Supply cables meet the motor's winding leads in this housing, on top of the frame. Datum: centre of the frame's pad; x along the shaft, y across.

- Pad: 82 mm square, M5 threads on a 64 mm square. Six leads come up through an opening 50 mm (x) by 64 mm (y).
- Terminal board: 60 x 38 mm base, centred, held by two M5 screws at x = ±10 mm. Its studs end 35 mm above the surface it stands on.
- Two cable glands on one y side: thread 22.5 x 1.411 mm, 27 mm across flats, sealing washer 33 mm.
- Lid: four M5 screws on an 87 mm square.
- Rubber gaskets, 2 mm thick, under the housing and the lid; squeeze 10 to 25%.
- An M5 earth terminal inside, with a metal path to the frame.
- IP55, outdoors. Height up to 80 mm.
- 20,000 a year.

The housing needs many bosses and openings, and it must conduct to earth, so it is die cast in A380. Walls are 3 mm, the floor is 4 mm, and the sides have 1.5° of draft.

It is 98 mm square at the rim, which puts the lid screws in corner columns outside the sealed room. The height of 46 mm leaves 7 mm from the studs to the rim. The columns are cored from below to avoid thick metal.

On the gland side the wall is 6 mm, and about 5.4 mm after spot-facing: nearly four turns of thread. The glands sit 45 mm apart, so there is room for a spanner.

Round each fixing screw a land stands 1.6 mm proud of the underside. It stops the gasket at 20% squeeze, and its milled, bare face is the earth path to the frame. The earth post rises beside the board.

Two slots in the floor, 50 x 13 mm, bring the leads up on both sides of the board. The holes for the board's screws are 11 mm deep, in bosses that hang into the frame's opening.

The part in build123d (millimetres):

```python
"""Terminal box. z = 0 is the underside of its floor, 1.6 above the frame's pad; z points up."""

from math import radians, tan
from build123d import *

DRAFT = 1.5
WINDOW_L, WINDOW_W = 50, 64  # for the leads
BOX_W, BOX_H, BOX_WALL, BOX_FLOOR, GLAND_WALL = 98, 46, 3, 4, 6
BOX_SCREWS, LID_SCREWS, COLUMN_R = 64, 87, 7.5
STOP_R = 4.2
GASKET_GAP = 1.6
GLAND_PITCH, GLAND_Z, GLAND_Y, GLAND_SEAT_D = 45, 23, 47.8, 34
GLAND_D = 22.5
BOARD_W = 38
STUD_PITCH, EARTH_X, EARTH_H = 20, 37, 16
TAPS = {3: (2.5, 0.5), 5: (4.2, 0.8), 8: (6.8, 1.25), 10: (8.5, 1.5)}
SCREW_THREAD_L = 12.5
SHORT_THREAD_L = 11
M5_CLEAR = 5.5
UP = (Align.CENTER, Align.CENTER, Align.MIN)
DOWN = (Align.CENTER, Align.CENTER, Align.MAX)


def outline(*points):
    """A polygon; a third number rounds that corner."""
    with BuildSketch() as sketch:
        with BuildLine():
            Polyline(*[p[:2] for p in points], close=True)
        make_face()
        for u, v, radius in (p for p in points if len(p) == 3):
            fillet(sketch.vertices().sort_by_distance((u, v, 0))[0], radius)
    return sketch.sketch


def turned(*points):
    """A body of revolution about z, from (radius, z) corners."""
    with BuildPart() as body:
        with BuildSketch(Plane.XZ):
            add(outline(*points))
        revolve(axis=Axis.Z)
    return body.part


def drill_depth(size, length):
    return length + 2 * TAPS[size][1]


def tapped(size, length):
    """The room of a blind tapped hole, downward from z = 0."""
    r, depth = TAPS[size][0] / 2, drill_depth(size, length)
    return turned((0, 1), (size / 2, 1), (size / 2, -length), (r, -length), (r, -depth), (0, -depth - r * tan(radians(20))))


def square(pitch):
    return [(u * pitch / 2, v * pitch / 2) for u, v in ((-1, -1), (1, -1), (1, 1), (-1, 1))]


def box_mouth(wall=BOX_WALL):
    """The opening at the box's rim, between the four screw columns."""
    side, front, column = BOX_W / 2 - wall, BOX_W / 2 - GLAND_WALL, LID_SCREWS / 2 - COLUMN_R
    half = [(column, -front), (column, -column, COLUMN_R - 1), (side, -column), (side, column), (column, column, COLUMN_R - 1), (column, side)]
    return half + [(-p[0], *p[1:]) for p in reversed(half)]


def box_outside():
    with BuildPart() as body:
        with BuildSketch(Plane.XY.offset(BOX_H)):
            RectangleRounded(BOX_W, BOX_W, 5)
        extrude(amount=-BOX_H, taper=DRAFT)
        fillet(body.faces().sort_by(Axis.Z)[0].edges(), 1.5)
        with GridLocations(STUD_PITCH, 0, 2, 1):  # bosses for the board's screws
            Cone(5, 5.3, 7, align=DOWN)
        with Locations(square(BOX_SCREWS)):
            Cone(STOP_R - 0.1, STOP_R, GASKET_GAP, align=DOWN)
        with Locations(square(LID_SCREWS - 4)):  # the screw columns are cored from below
            Cone(4, 3.1, BOX_H - SCREW_THREAD_L - 5, align=UP, mode=Mode.SUBTRACT)
    return body.part


def box_inside():
    with BuildPart() as room:
        with BuildSketch(Plane.XY.offset(BOX_H)):
            add(outline(*box_mouth()))
        extrude(amount=BOX_FLOOR - BOX_H, taper=DRAFT)
        with Locations((EARTH_X, 0, BOX_FLOOR)):  # earth boss
            Cone(5.4, 5, EARTH_H - BOX_FLOOR, align=UP, mode=Mode.SUBTRACT)
        with BuildSketch(Plane.XY.offset(BOX_FLOOR)):  # the leads come up on both sides of the board
            with GridLocations(0, (WINDOW_W + BOARD_W) / 2, 1, 2):
                RectangleRounded(WINDOW_L, (WINDOW_W - BOARD_W) / 2, 3)
        extrude(amount=-BOX_FLOOR, taper=5)
    return room.part


GLAND_SEATS = [Location((side * GLAND_PITCH / 2, -GLAND_Y, GLAND_Z), (90, 0, 0)) for side in (-1, 1)]

with BuildPart() as box:
    add(box_outside())
    add(box_inside(), mode=Mode.SUBTRACT)
    with Locations(GLAND_SEATS):
        Cylinder(GLAND_SEAT_D / 2, 3, align=UP, mode=Mode.SUBTRACT)
        Cylinder(GLAND_D / 2, GLAND_WALL + 1, align=DOWN, mode=Mode.SUBTRACT)
    with Locations([(x, y, BOX_H) for x, y in square(LID_SCREWS)]):
        add(tapped(5, SCREW_THREAD_L), mode=Mode.SUBTRACT)
    with Locations((EARTH_X, 0, EARTH_H)):
        add(tapped(5, SHORT_THREAD_L), mode=Mode.SUBTRACT)
    with Locations(square(BOX_SCREWS)):
        Hole(M5_CLEAR / 2)
    with GridLocations(STUD_PITCH, 0, 2, 1):
        Hole(2.5)

result = box.part
```
